Design the fork that carries a robot's tilting head. Datum: the wrist centre; x back, z along the tilt axis.

Head: a Ø120 ball with flats at z ±48 and a Ø95 neck that widens beyond 89 mm from the tilt axis. It tilts −125 to +120°. At each side it runs in a 70 × 90 × 10 bearing from z 62 to 72, behind a 68 × 85 × 8 seal. Outside that turns a Ø141 crown wheel under a cover with a Ø148 spigot and six M5 screws on Ø160, seated at z 98.

Drives: two cartridges along x at z ±64.5, with lands Ø48 (x 82 to 98) and Ø50 (x 165 to 180), and a Ø68 flange on a 1 mm shim at x 179, held by six M4 screws on Ø60. Ahead of each cartridge its bevel pinion, up to Ø37, reaches forward to x 52 and meshes with the crown wheel.

Forearm: a face at x 192, with M10 threads at y ±68, z ±36 and 8 mm dowels at y ±70.

Oil inside; peak 900 Nm bending, 400 Nm twist. 1,500 a year.

The fork hangs at the end of the arm, has hollow cheeks and needs many bores, so it is aluminium A356, sand-cast with cores, then milled and bored.

The cheeks stand 100 mm apart, 2 mm clear of the head's flats. They end 87 mm from the tilt axis, inside the 89 mm where the neck widens. A throat of 63.5 mm radius, closed by a web, follows the ball with 3.5 mm of room.

Each cheek is bored in steps from outside: Ø148 for wheel and cover, then the bearing seat, then the seal. The cartridge bores step from Ø50 to Ø48 at x 97, so a cartridge slides freely until its two lands engage. Barrels round these bores and ribs along the cheeks lead the load to the flange.

Four M10 screws go in from between the cheeks, on thick washers and 12 mm of flange. Tightened to 22 kN, they hold 4 × 22,000 × 0.15 × 0.077 = 1,016 Nm of twist. An O-ring groove in the rear face keeps the oil in.

The model, in build123d:

```python
"""Wrist fork."""

import math
from collections import namedtuple
from functools import cache
from build123d import *

CENTRE = [(0, 0)]
STOCK = 3  # on cast faces that are machined
LEAD = 0.6  # lead-in chamfer
N7 = 0.02
WASHER = {4: (4.3, 12, 1), 6: (6.4, 12, 1.6), 10: (10.5, 25, 4)}  # ISO 7093, ISO 7089 and DIN 7349
CORD_GROOVE = 3
CORD_DEPTH = 1.6
PITCH = {3: 0.5, 4: 0.7, 5: 0.8, 6: 1, 8: 1.25, 10: 1.5, 12: 1.75, 16: 2, 20: 2.5, 24: 3}
CLEAR = {3: 3.4, 4: 4.5, 5: 5.5, 6: 6.6, 8: 9, 10: 11, 12: 13.5, 16: 18}


def polar(radius, angle, at=(0, 0)):
    return at[0] + radius * math.cos(math.radians(angle)), at[1] + radius * math.sin(math.radians(angle))


def circle_of(count, d, at=(0, 0), first=0):
    return [polar(d / 2, first + 360 * k / count, at) for k in range(count)]


def grid_of(firsts, seconds):
    return [(a, b) for a in firsts for b in seconds]


def oblong(a0, a1, b0, b1, r=0):
    """Corners of a rectangle, each with its radius."""
    return [(a0, b0, r), (a1, b0, r), (a1, b1, r), (a0, b1, r)]


def both_sides(corners):
    """An outline from its half below the first axis."""
    return corners + [(a, -b, r) for a, b, r in corners[::-1]]


Pair = namedtuple("Pair", "module pinion wheel shift", defaults=[0])
TILT_SECOND = Pair(1.5, 46, 40)
TILT_BEARING = (70, 90, 10)
AXIS_SEAL = (68, 85, 8)  # at each side of the head; its land passes freely through the tilt bearing


def centres(pair):
    return pair.module * (pair.pinion + pair.wheel) / 2


SHAFT_OFFSET = centres(TILT_SECOND)
OFFSET_SHAFTS = [(0, SHAFT_OFFSET), (0, -SHAFT_OFFSET)]
WRIST_SEAM = 192
FORK_FLANGE = 171
WRIST_SCREW_SEAT = 180
WRIST_FLANGE = [(85, -68, 25), (85, 68, 25), (42, 107, 20), (-42, 107, 20), (-85, 68, 25), (-85, -68, 25), (-42, -107, 20), (42, -107, 20)]
WRIST_SEAL = [(48, -80, 20), (60, 0, 60), (48, 80, 20), (24, 103.5, 20), (-24, 103.5, 20), (-48, 80, 20), (-60, 0, 60), (-48, -80, 20), (-24, -103.5, 20), (24, -103.5, 20)]
WRIST_SCREWS, WRIST_DOWELS = grid_of((-68, 68), (-36, 36)), [(70, 0), (-70, 0)]  # the driver passes between the cheeks
CHEEK_RADIUS = 86
FORK_GAP = 50
CHEEK_FACE = 98
THROAT_RADIUS = 63.5
WRIST_PLUG_AT, WRIST_PLUG_Y, FORK_ROOM_END = (92, 0), -25, 108
WRIST_COVER_SCREWS = circle_of(6, 160, first=30)
TRUNNION_BEARING = 62
SHIM = 1  # as drawn; each is picked at assembly to set a preload or a mesh
CARTRIDGE_D = 50
CARTRIDGE_FLANGE = 68
CARTRIDGE_FRONT = 82
CARTRIDGE_SEAT = 180
CARTRIDGE_NOSE, CARTRIDGE_LAND = 48, 15  # it sits lightly on two short lands of different size, and two jacking screws lift it off them
CARTRIDGE_HOLES = circle_of(12, 60)
CARTRIDGE_SCREWS = CARTRIDGE_HOLES[::2]


def spot(axis, point, height):
    """A point of a sketch that lies across the axis, at that height along it."""
    a, b = point[:2]
    return Vector({"X": (height, a, b), "Y": (a, height, b), "Z": (a, b, height)}[axis[-1]])


def way(side):
    return spot(side, (0, 0), -1 if side[0] == "-" else 1)


def outline(axis, corners, height, inset=0):
    """A closed line through corners (a, b, radius) that run anticlockwise; inset moves all sides in, or each by its own amount."""
    n = len(corners)
    insets = inset if isinstance(inset, (list, tuple)) else [inset] * n
    sides = [(Vector(*corners[(k + 1) % n][:2]) - Vector(*corners[k][:2])).normalized() for k in range(n)]
    bends = []
    for k, (a, b, r) in enumerate(corners):
        u, v = sides[k - 1], sides[k]
        turn = math.atan2(u.cross(v).Z, u.dot(v))
        tip = Vector(a, b) + (v * insets[k - 1] - u * insets[k]) / math.sin(turn)
        r = r and max(r - math.copysign(1, turn) * min(insets[k - 1], insets[k]), min(r, 3))
        leg = r * math.tan(abs(turn) / 2)
        points = [tip - u * leg, tip + (v - u).normalized() * (math.hypot(r, leg) - r), tip + v * leg] if r else [tip]
        bends.append([spot(axis, (p.X, p.Y), height) for p in points])
    edges = []
    for k, bend in enumerate(bends):
        if len(bend) > 1:
            edges.append(Edge.make_three_point_arc(*bend))
        edges.append(Edge.make_line(bend[-1], bends[(k + 1) % n][0]))
    return Wire(edges)


def slab(axis, corners, start, end, inset=0):
    return Solid.extrude(Face(outline(axis, corners, start, inset)), spot(axis, (0, 0), end - start))


def drafted(axis, corners, *levels):
    """A loft of one outline through levels (height, inset): draft and chamfers."""
    return Solid.make_loft([outline(axis, corners, *level) for level in levels], ruled=True)


def spun(axis, profile, at=(0, 0)):
    """A profile of (radius, height), revolved."""
    section = Face(Wire.make_polygon([spot(axis, polar(r, 37, at), h) for r, h in profile]))
    return Solid.revolve(section, 360, Axis(spot(axis, at, 0), way(axis[-1])))


def rod(axis, at, d, start, end):
    return spun(axis, [(0, start), (d / 2, start), (d / 2, end), (0, end)], at)


def pad(axis, corners, root, top):
    """A cast pad or rib, with that outline at its top."""
    return drafted(axis, corners, (root, -0.03 * abs(top - root)), (top, 0))


Cut = namedtuple("Cut", "kind side points size top bottom pitch spare", defaults=[0, 0])


def faced(side, area, level, stock=STOCK + 1):
    return Cut("face", side, [], area, level + stock * (-1 if side[0] == "-" else 1), level)


def bored(side, points, d, top, bottom):
    return Cut("bore", side, points, d, top, bottom)


def seat(side, points, d, top, bottom):
    """An H7 bore with a lead-in."""
    return Cut("seat", side, points, d, top, bottom)


def drilled(side, points, d, top, bottom):
    return Cut("drill", side, points, d, top, bottom)


def reamed(side, points, d, top, bottom, spare=1):
    """spare: how much deeper the drill goes."""
    return Cut("ream", side, points, d, top, bottom, spare=spare)


def tapped(side, points, d, top, bottom, pitch=0):
    return Cut("tap", side, points, d, top, bottom, pitch or PITCH[d])


def groove(side, corners, width, top, bottom):
    return Cut("groove", side, corners, width, top, bottom)


def swarf(cut):
    """The solids that a machined feature takes away."""
    side, top, bottom, up = cut.side, cut.top, cut.bottom, -1 if cut.side[0] == "-" else 1
    if cut.kind == "face":
        return [slab(side, oblong(*cut.size), bottom, top)]
    if cut.kind == "pocket":
        return [slab(side, cut.points, bottom, top)]
    r = cut.size / 2
    if cut.kind == "groove":
        return [Solid.extrude(Face(outline(side, cut.points, bottom, -r), [outline(side, cut.points, bottom, r)]), way(side) * abs(top - bottom))]
    wall = [(r, top), (r, bottom)]
    if cut.kind == "seat":
        wall = [(r + LEAD, top), (r, top - up * LEAD), (r, bottom)]
    if cut.kind == "tap":
        wall += [(r - cut.pitch / 2, bottom), (r - cut.pitch / 2, bottom - up * 2 * cut.pitch)]
    if cut.spare:
        wall += [(r - 0.1, bottom), (r - 0.1, bottom - up * cut.spare)]
    return [spun(side, [(0, top), *wall, (0, wall[-1][1])], p) for p in cut.points]


def machine(cuts):
    for cut in cuts:
        add(swarf(cut), mode=Mode.SUBTRACT, clean=False)


def shifted(points, by):
    return [(a + by[0], b + by[1], *r) for a, b, *r in points]


@cache
def wrist_fork_skin():
    back, inner = FORK_FLANGE + 4, FORK_GAP + 2
    throat = both_sides([(THROAT_RADIUS + 2, -6, 3), (87, -37, 8), (110, -38, 4), (120, -45, 4), (back, -45, 0)])
    spine = both_sides([(104, -36, 0), (115, -54, 6), (160, -54, 0)])
    main_rib = both_sides([(50, -58, 0), (83, -49, 12), (110, -72, 20), (back, -78, 0)])
    outer_rib = both_sides([(96, -46, 0), (back, -66, 0)])
    heel = both_sides([(45, -68, 0), (112, -46, 0), (127, -24, 6)])
    with BuildPart() as fork:
        add(slab("Z", oblong(42, 80, -4, 4), -inner, inner))  # the web that closes the throat behind the ball
        add(rod("Y", (0, 0), 2 * THROAT_RADIUS, -5, 5), mode=Mode.SUBTRACT)
        add(slab("Z", throat, -inner, inner))
        add(drafted("Z", spine, (-17, 5), (-12, 0), (12, 0), (17, 5)))
        add([rod("X", at, 74, 90, back) for at in OFFSET_SHAFTS])  # barrels of the offset shafts
        for s in (1, -1):
            add(spun("Z", [(0, s * FORK_GAP), (CHEEK_RADIUS - 3, s * FORK_GAP), (CHEEK_RADIUS + 1, s * (FORK_GAP + 5)), (CHEEK_RADIUS + 1, s * 74), (CHEEK_RADIUS, s * 76), (CHEEK_RADIUS, s * (CHEEK_FACE + 2)), (0, s * (CHEEK_FACE + 2))]))
            add(slab("Z", main_rib, s * FORK_GAP, s * 61))
            add(drafted("Z", heel, (s * 58, 0), (s * 92, 0), (s * (CHEEK_FACE - 1), 4)))
            add(slab("Z", outer_rib, s * 75, s * 82))
            add(drafted("Z", oblong(92, back + 6, -33, 33, 4), (s * 78, 0), (s * 100, 0), (s * 104, 4)))  # back of the barrel
            add(pad("Y", oblong(153, back, -21, 21, 3), s * 40, s * 70))  # equipment pad
        add([spun("X", [(0, 45), (20, 45), (27, 66), (31, 74), (31, 100), (0, 100)], at) for at in OFFSET_SHAFTS])  # hoods of the bevel pinions
        add(pad("X", oblong(-2, 2, 58, 72, 1), 4 - CHEEK_RADIUS, -CHEEK_RADIUS - 3))  # zero mark
        add(drafted("X", oblong(-9, 9, -87, -60, 3), (4 - CHEEK_RADIUS, 0), (-CHEEK_RADIUS - 14, 3)))  # calibration lug
        add(drafted("X", WRIST_FLANGE, (WRIST_SEAM + STOCK, -0.6), (FORK_FLANGE + 6, 0), (FORK_FLANGE, (0.5, 4, 3, 4) * 2)))
    return fork.part


@cache
def wrist_fork_rooms():
    rooms = []
    for s in (1, -1):
        with BuildPart() as room:
            add(spun("Z", [(r, s * z) for r, z in [(0, 40), (39.5, 40), (39.5, 74), (49, 74), (49.5, 60), (72, 60), (72, 130), (0, 130)]]))
            add(spun("X", [(0, 50), (17, 50), (22, 68), (22, CARTRIDGE_SEAT + STOCK), (31.5, CARTRIDGE_SEAT + STOCK), (31.5, WRIST_SEAM + 30), (0, WRIST_SEAM + 30)], (0, s * SHAFT_OFFSET)))
        rooms.append(room.part)
    return rooms + [pad("X", oblong(-30, 30, -23, 23, 10), WRIST_SEAM + 30, FORK_ROOM_END)]


def cheek_cuts(side):
    s = -1 if side[0] == "-" else 1
    return [bored(side, CENTRE, 2 * CHEEK_RADIUS + 3, s * 104, s * CHEEK_FACE),
            seat(side, CENTRE, 148, s * CHEEK_FACE, s * (TRUNNION_BEARING + 10)),
            seat(side, CENTRE, TILT_BEARING[1] - N7, s * (TRUNNION_BEARING + 10), s * TRUNNION_BEARING),
            seat(side, CENTRE, AXIS_SEAL[1], s * TRUNNION_BEARING, s * (FORK_GAP + 3)),
            tapped(side, WRIST_COVER_SCREWS, 5, s * CHEEK_FACE, s * (CHEEK_FACE - 13))]


WRIST_FORK_CUTS = [
    faced("+X", (-90, 90, -112, 112), WRIST_SEAM),
    groove("+X", WRIST_SEAL, CORD_GROOVE, WRIST_SEAM, WRIST_SEAM - CORD_DEPTH),
    bored("+X", OFFSET_SHAFTS, CARTRIDGE_FLANGE + 1, WRIST_SEAM, CARTRIDGE_SEAT - SHIM),
    seat("+X", OFFSET_SHAFTS, CARTRIDGE_D, CARTRIDGE_SEAT - SHIM, CARTRIDGE_FRONT + CARTRIDGE_LAND),
    seat("+X", OFFSET_SHAFTS, CARTRIDGE_NOSE, CARTRIDGE_FRONT + CARTRIDGE_LAND, CARTRIDGE_FRONT - 1),
    drilled("+X", WRIST_SCREWS, CLEAR[10], WRIST_SEAM, FORK_FLANGE - 1),
    drilled("+X", CENTRE, 10, FORK_ROOM_END + 1, WRIST_PLUG_AT[0]),  # oil way to the plug
    tapped("+X", [p for at in OFFSET_SHAFTS for p in shifted(CARTRIDGE_SCREWS, at)], 4, CARTRIDGE_SEAT - SHIM, CARTRIDGE_SEAT - 16),
    reamed("+X", WRIST_DOWELS, 8.02, WRIST_SEAM, WRIST_SEAM - 11),
    *cheek_cuts("+Z"), *cheek_cuts("-Z"),
    bored("-Y", [WRIST_PLUG_AT], 23, -42, WRIST_PLUG_Y),
    tapped("-Y", [WRIST_PLUG_AT], 16, WRIST_PLUG_Y, -1, 1.5),
    tapped("-Y", [(162, -10), (162, 10)], 6, -70, -58),
    bored("-X", WRIST_SCREWS, WASHER[10][1] + 1, FORK_FLANGE - 1, WRIST_SCREW_SEAT),
]
skin = wrist_fork_skin()
rooms = wrist_fork_rooms()
cuts = WRIST_FORK_CUTS

with BuildPart() as piece:
    add(skin, clean=False)
    for room in rooms:
        add(room, mode=Mode.SUBTRACT, clean=False)
    machine(cuts)

result = piece.part
```
